The piece turns a toy bee's right wing. Datum: its axis; x forward from the frame's zero, mm.

- Body: posts with 3.25 holes, parted at the axis between the lower and the upper shell, facing each other at x -28.2 and 2.7. Above them a slot in the back, x -27.8 to 2.3, from 6.2 inboard to 6.8 outboard, its inboard edge 4.5 above the axis and its outboard edge 1.4 below. No finger gap at any angle.
- Drive: an ear at x -12 to -9 presses down 9.3 inboard of the axis, with up to 2 N over 6 mm of stroke, starting level.
- Roof pad at x -17 to -12.5, 9.3 inboard and 2 above the axis: the lower stop. The upper stop is 47 degrees above the wing's lowest driven position.
- Wing: plugs in 22 degrees up, drooping 4 aft. Its root is a plate 13.5 x 2, x -16.5 to -3, top 2 above the axis at x -14, with a rib 4.7 x 2 beneath, x -10.8 to -6.1, that reaches 5.8 inboard. It catches 4.2 outboard.

A child twists the wing with 0.34 N m. 100,000 a year.

A round barrel keeps the slot filled best as it turns, so the hinge is a barrel 13.2 mm across and 29.5 mm long, 0.2 mm clear of the slot's outboard edge while the wing is down. It turns on 3 mm end pins that drop into the posts.

It is injection moulded in ABS, cut flat 3.8 mm below the axis and cored from there, leaving 1.5 mm at the top and ends, with two ribs inside. As the wing rises, this hollow underside turns toward the slot's outboard edge, and the gap there grows to 4.4 mm at the upper stop. That is still under 5 mm, so a child's finger stays out. A slide forms the T-shaped socket. The wing's catches hook behind the outer wall, and its rib is guided in both walls, which take the twist.

The lever is 4.5 mm wide and 3.3 mm high. Against the roof pad it takes 0.34 N m / 9.3 mm = 37 N. At its root, 2.7 mm in, that gives about 12 MPa. A 2.8 mm pin on its side reaches under the ear. On top, a 2.8 mm thick nub meets the slot's edge as the upper stop.

The model, in build123d:

```python
"""Right hinge, mirrored from the left one. Its axis is x; the model lies turned by the wing's 22 degrees, with the wing toward -y."""

import math
from functools import cache
from build123d import *

WALL = 1.5
HINGE_Y = 18.5
HINGE_Z = 59
HINGE_X = (-27.5, 2)
HINGE_R = 6.6
HINGE_EDGE = 0.9
HINGE_PIN_D, HINGE_PIN_L, HINGE_UNDER, POCKET_Y = 3, 2.8, 3.8, 4.2
LEVER_L, LEVER_X, LEVER_H = 9.3, (-17, -12.5), 3.3
LEVER_PIN_D, LEVER_PIN_END = 2.8, -9.3
NUB_X, NUB_T, NUB = -1.6, 2.8, [(-0.6, 3), (5.5, 3), (5.4, 10), (3.1, 10)]
WING_AT, WING_RISE, WING_DROOP = (-14, HINGE_Y, 61.3), 22, 4
WING = Location(WING_AT) * Rot(WING_RISE, 0, 0) * Rot(0, -WING_DROOP, 0)  # the middle plane of the left wing's film, which lies on the root plate
HINGE = Pos(0, HINGE_Y, HINGE_Z) * Rot(WING_RISE, 0, 0)
FILM_IN_HINGE = HINGE.inverse() * WING
FILM_T = 0.3
STRIP_T = 2
FORK_X = (-2.5, 11)
FORK_Y = (-1.6, 13.5)
PRONG_W = 2.2
FORK_SLIT = 1.1
KEEL_X = (3, FORK_X[1] - PRONG_W - FORK_SLIT)
KEEL_T = 2
KEEL_NOSE = -6.7


def slope(angle):
    return math.tan(math.radians(angle))


FORE = (1, 0, 0)
AFT = (-1, 0, 0)


def pin(at, way, length, d, draft=0.0):
    """A round pin from at along way, which narrows by its draft (widens, if that is negative)."""
    plane = Plane(at, z_dir=way)
    if not draft:
        return Solid.make_cylinder(d / 2, length, plane)
    return Solid.make_cone(d / 2, d / 2 - length * slope(draft), length, plane)


def prism(points, way, length, draft=0.0):
    """A polygon in space, drawn out along way with draft."""
    face = Face(Wire.make_polygon(points))
    face = face if face.normal_at().dot(Vector(way)) > 0 else -face
    if not draft:
        return Solid.extrude(face, Vector(way) * length)
    corners, grown = [Vector(p) for p in points], []
    turn = 1 if sum((a.cross(b) for a, b in zip(corners, corners[1:] + corners[:1])), Vector()).dot(Vector(way)) > 0 else -1
    for a, b, c in zip(corners[-1:] + corners[:-1], corners, corners[1:] + corners[:1]):
        u, v = (Vector(way).cross(e.normalized()) * turn for e in (b - a, c - b))
        grown.append(b + (u + v) * (length * slope(draft) / (1 + u.dot(v))) + Vector(way) * length)
    walls = [Face(Wire.make_polygon([a, b, d, c])) for a, b, c, d in zip(corners, corners[1:] + corners[:1], grown, grown[1:] + grown[:1])]
    return Solid(Shell([face, *walls, Face(Wire.make_polygon(grown))])).fix()


def block(x, y, z, draft=0.0, along="z"):
    """A block between pairs of x, y and z. It narrows by its draft from the first value of the pair named to the second."""
    spans, k = [x, y, z], "xyz".index(along)
    corners = []
    for i, j in ((0, 0), (1, 0), (1, 1), (0, 1)):
        p = [0, 0, 0]
        p[k], p[(k + 1) % 3], p[(k + 2) % 3] = spans[k][0], spans[(k + 1) % 3][i], spans[(k + 2) % 3][j]
        corners.append(tuple(p))
    length = spans[k][1] - spans[k][0]
    return prism(corners, tuple(math.copysign(1, length) * (i == k) for i in range(3)), abs(length), draft)


def about(middle, width):
    return middle - width / 2, middle + width / 2


def barrel(r, rear, front, edge):
    """A round bar along x. Its ends are rounded, and slightly crowned for draft."""
    crowned = r * slope(2)
    with BuildPart() as bar:
        with BuildSketch() as profile:
            Polygon((rear, 0), (front, 0), (front - crowned, r), (rear + crowned, r), align=None)
            fillet(profile.vertices().group_by(Axis.Y)[-1], edge)
        revolve(axis=Axis.X)
    return bar.part.solid().rotate(Axis.X, -90)


def hinge_pocket():
    """It cores the barrel from below; the wing's fork catches behind its outer wall."""
    r, x = HINGE_R - WALL, (HINGE_X[0] + WALL, HINGE_X[1] - WALL)
    roof = pin((x[0] - 1, 0, 0), FORE, x[1] - x[0] + 2, 2 * r).fuse(block((x[0] - 1, x[1] + 1), about(0, 2 * HINGE_R), (-HINGE_R, 0)))
    return roof & block(x, about(0, 2 * POCKET_Y + 0.1), (-HINGE_UNDER - 1, HINGE_R), 0.6)


def wing_socket(end):
    """The T-shaped slot that takes the wing's root plate (the fork), and guides the rib beneath it (the keel) in both walls of the hinge."""
    under = -FILM_T / 2 - STRIP_T
    fork = block((FORK_X[0] - 0.1, FORK_X[1] + 0.1), (FORK_Y[0] - 0.3, end), (under - 0.1, under + STRIP_T + 0.1))
    keel = block((KEEL_X[0] - 0.08, KEEL_X[1] + 0.08), (KEEL_NOSE - 0.8, end), (under - KEEL_T - 0.08, under + 0.08))
    return FILM_IN_HINGE * fork.fuse(keel)


@cache
def make_left_hinge():
    """Its pins lie on the x axis, and y points along the wing."""
    rear, front = HINGE_X
    ribs = [block(about(WING_AT[0] + x, 1.2), (-8, 8), (0.3 - HINGE_UNDER, 8), -0.6) for x in (1.8, 6.8)]
    nub = prism([(rear, y, z) for y, z in NUB], FORE, 40) & block(about(NUB_X, NUB_T), (-8, 8), (2, 12), 1)
    level, bar = Plane.YZ.rotated((-WING_RISE, 0, 0)), barrel(HINGE_R, rear, front, HINGE_EDGE)
    with BuildPart() as hinge:
        add([bar, nub.fillet(1.1, nub.edges().filter_by_position(Axis.Z, 5, 12))])
        split(bisect_by=Plane.XY.offset(-HINGE_UNDER))
        with BuildSketch(level.offset(LEVER_X[0])):  # the lever
            with Locations((-LEVER_L + 2.5, 0)):
                SlotCenterToCenter(5, LEVER_H)
        extrude(amount=LEVER_X[1] - LEVER_X[0])
        add(hinge_pocket().cut(*ribs), mode=Mode.SUBTRACT)
        add([pin((rear + 0.5, 0, 0), AFT, HINGE_PIN_L + 0.5, HINGE_PIN_D), pin((front - 0.5, 0, 0), FORE, HINGE_PIN_L + 0.5, HINGE_PIN_D),
             pin(level.from_local_coords((-LEVER_L, 0, LEVER_X[1])), FORE, LEVER_PIN_END - LEVER_X[1], LEVER_PIN_D)])
        add(wing_socket(HINGE_R), mode=Mode.SUBTRACT)
    return hinge.part


left = make_left_hinge()

with BuildPart() as part:
    add(left.mirror(Plane.XZ))

result = part.part
```
